Under each of the three core feet of an oil-filled transformer, a support has to carry the 12 mm tank floor down to the concrete pad. The floor's underside is 98 mm above the pad. Along both sides the skid has returns that leave an opening 680 mm wide, through which the support is put in from below. A foot is 640 mm long across the tank and brings about 13 kN, and the fluid and gas add up to 33 kN on the strip of floor that belongs to it. When the filled transformer hangs from its hooks the pad no longer helps: the foot's 13 kN and 7 kN of fluid then have to reach the tank walls, 780 mm apart inside. It stands outdoors, and 450 are needed a year.

A plain upright plate does both jobs: a strut while the transformer stands, a beam while it hangs. I cut it by laser from 12 mm S235 and paint it after welding.

It is 98 mm high, so it fills the space between floor and pad. At 660 mm long it covers the whole 640 mm foot and still passes the 680 mm opening with 10 mm to spare at each end.

Standing, it carries 46,000/(660 × 12) = 5.8 MPa, which is little.

Hanging is harder. With the foot's load spread evenly, the moment at the middle is 6350 × (390 − 160) + 6800 × 780/8 = 2.1 kN·m. The plate alone has a section modulus of 12 × 98²/6 = 19,200 mm³, so it sees about 110 MPa, under half of yield, without the floor's help. The floor alone bridges the last 60 mm to each wall.

CAD program (CadQuery, mm):

```python
"""Base rib, drawn lying flat: x runs across the tank and y up from the pad; the origin is the middle of one face, 49 mm above the pad."""

import cadquery as cq

BASE_W = 880
BASE_H = 110
BASE_T = 12
BASE_RETURN = 100
RIB_T = 12

result = cq.Workplane("XY").box(
    BASE_W - 2 * BASE_RETURN - 20, BASE_H - BASE_T, RIB_T, centered=(True, True, False)
)
```
